In a gripper's air cylinder this part drives a wedge 12 mm each way and takes the push of three nested springs behind it. Heights count from the cylinder's rear joint, part fully forward.

- Cylinder: 80 mm bore, end wall at 25; a 30 mm stop boss ends at 21.
- Rear stop: ring of 72 to 79.8 mm, top at 4. Round the centre line the floor behind is at -14.5, and the screw's head must clear it.
- Wedge stem: 15.97 mm, end face at 14.5; M8 × 20 screw over a 1 mm sealing washer, 20 N·m, 12.5 mm into the stem.
- Springs, outside/inside: 70/58.8 and 55/46 mm, ending at height 20; 42/35.6 mm, ending at 16.5. Together up to 1,670 N.
- Air: up to 6.5 bar on either side; this part must seal and be guided in the bore. The front air enters by a slit in the bore wall, at 22 to 25, and the seal must stay behind it.
- Two magnetic switches stand at radius 43.5, 3 mm either side of the 48° line, so its angle must be held while the screw is tightened.
- 5 to 80 °C; 500 a year.

Nearly all of this shape is round, so I turn it from 7075-T6 bar and mill only pin holes and magnet pockets. Hard anodising finishes it.

The rim is 79.6 mm across and 8.5 mm high. One groove takes a 2.62 mm four-lobed seal, squeezed 8%; the other takes a PTFE guide strip, which keeps aluminium off the bore. A 31 mm recess in front drops over the stop boss and lands on it while the rim is still 0.5 mm from the end wall.

Behind, each spring has its own shoulder: the 72 mm wall, a 44.6 mm step and the 34.2 mm hub. The step carries the inner spring and thickens the web from 4.5 to 8 mm towards the hub.

The stem enters a 16 mm pilot 6.5 mm deep. Two 5.1 mm pockets hold magnets facing the switches. Pin holes of 3 and 4 mm in the hub let a fixture hold the angle, and being unequal they allow only one position.

The model, in CadQuery:

```python
"""Piston. Its origin is in the rear face of its rim."""

from math import cos, radians, sin
import cadquery as cq

CLEARANCE = {2.5: 2.9, 3: 3.4, 4: 4.5, 8: 8.5}
LEAD_IN = 0.3
EDGE = 0.3
WEDGE_Z = 39.5
STEM_D = 16
STEM_L = 25
STEM_M = 8
GUIDE_RING_T = 1.55
GUIDE_RING_PLAY = 0.1
GUIDE_GROOVE_Z, GUIDE_GROOVE_W = 5.1, 2.6
BORE_D = 80
BORE_DEPTH = 25
BOSS_D, BOSS_Z = 30, 21  # it stands on the end wall, holds the stem seal and stops the piston
PISTON_PLAY, PISTON_GAP, RIM_H, HUB_H = 0.4, 0.5, 8.5, 8
PISTON_Z = BORE_DEPTH - PISTON_GAP - RIM_H
STOP_D, STOP_Z, PILOT_Z = BOSS_D + 2 * PISTON_GAP, BOSS_Z - PISTON_Z, WEDGE_Z - STEM_L - PISTON_Z
PISTON_GROOVE_D, PISTON_GROOVE_Z, PISTON_GROOVE_W = 75.2, 1.2, 3
GUIDE_GROOVE_D = BORE_D - GUIDE_RING_PLAY - 2 * GUIDE_RING_T
MAGNET_R, MAGNET_D, MAGNET_T, MAGNET_PLAY, MAGNET_SPREAD = 34, 5, 2, 0.1, 6
CLOCK_R, CLOCK_DS, CLOCK_DEPTH = 12, (3, 4), 5  # pin holes in the hub, by which the piston is turned and held; the small one points at the magnets
SEAT_INNER_D, SEAT_STEP_D, SEAT_OUTER_D, SEAT_CORNER = 34.2, 44.6, 72, 1
PISTON_SEAT_DEPTH = 4
PISTON_STEP = 3.5
SLOT_ANGLE = 48


def polar(radius, angle):
    return radius * cos(radians(angle)), radius * sin(radians(angle))


def from_rear(radius, angle, z=0):
    """A workplane whose z axis points to the rear."""
    return cq.Workplane(cq.Plane((*polar(radius, angle), z), (1, 0, 0), (0, 0, -1)))


def clock_holes():
    """Diameter and angle of the two pin holes in the piston's hub."""
    return zip(CLOCK_DS, (SLOT_ANGLE, SLOT_ANGLE + 180))


def magnet_places():
    """One magnet faces each switch."""
    return [polar(MAGNET_R, SLOT_ANGLE + side * MAGNET_SPREAD) for side in (-1, 1)]


piston = cq.Workplane("XY").circle((BORE_D - PISTON_PLAY) / 2).extrude(RIM_H).edges("%CIRCLE").chamfer(EDGE)
hub = cq.Workplane("XY").circle(SEAT_INNER_D / 2).extrude(-HUB_H).faces("<Z").edges().chamfer(SEAT_CORNER)

# Grooves for seal and guide ring, and the stepped seat of the springs
for floor_d, z, width in ((PISTON_GROOVE_D, PISTON_GROOVE_Z, PISTON_GROOVE_W), (GUIDE_GROOVE_D, GUIDE_GROOVE_Z, GUIDE_GROOVE_W)):
    groove = cq.Workplane("XY", origin=(0, 0, z)).circle(BORE_D / 2).circle(floor_d / 2).extrude(width)
    piston = piston.cut(groove)
for inner_d, floor in ((SEAT_INNER_D, PISTON_SEAT_DEPTH - PISTON_STEP), (SEAT_STEP_D, PISTON_SEAT_DEPTH)):
    seat = (
        cq.Workplane("XY", origin=(0, 0, floor))
        .circle(SEAT_OUTER_D / 2)
        .circle(inner_d / 2)
        .extrude(-HUB_H)
        .faces(">Z")
        .edges()
        .fillet(SEAT_CORNER)
    )
    piston = piston.cut(seat)

piston = (
    piston.union(hub)
    .copyWorkplane(cq.Workplane("XY", origin=(0, 0, RIM_H)))
    .pushPoints([(0, 0)])
    .hole(STOP_D, RIM_H - STOP_Z)
    .copyWorkplane(cq.Workplane("XY", origin=(0, 0, STOP_Z)))
    .pushPoints([(0, 0)])
    .cskHole(STEM_D, STEM_D + 2 * LEAD_IN, 90, STOP_Z - PILOT_Z)
    .pushPoints([(0, 0)])
    .hole(CLEARANCE[STEM_M])
)
for hole_d, angle in clock_holes():
    piston = (
        piston.copyWorkplane(from_rear(CLOCK_R, angle, -HUB_H))
        .pushPoints([(0, 0)])
        .cskHole(hole_d, hole_d + 2 * LEAD_IN, 90, CLOCK_DEPTH)
    )
piston = (
    piston.copyWorkplane(cq.Workplane("XY", origin=(0, 0, RIM_H)))
    .pushPoints(magnet_places())
    .hole(MAGNET_D + MAGNET_PLAY, MAGNET_T)
)

result = piston
```
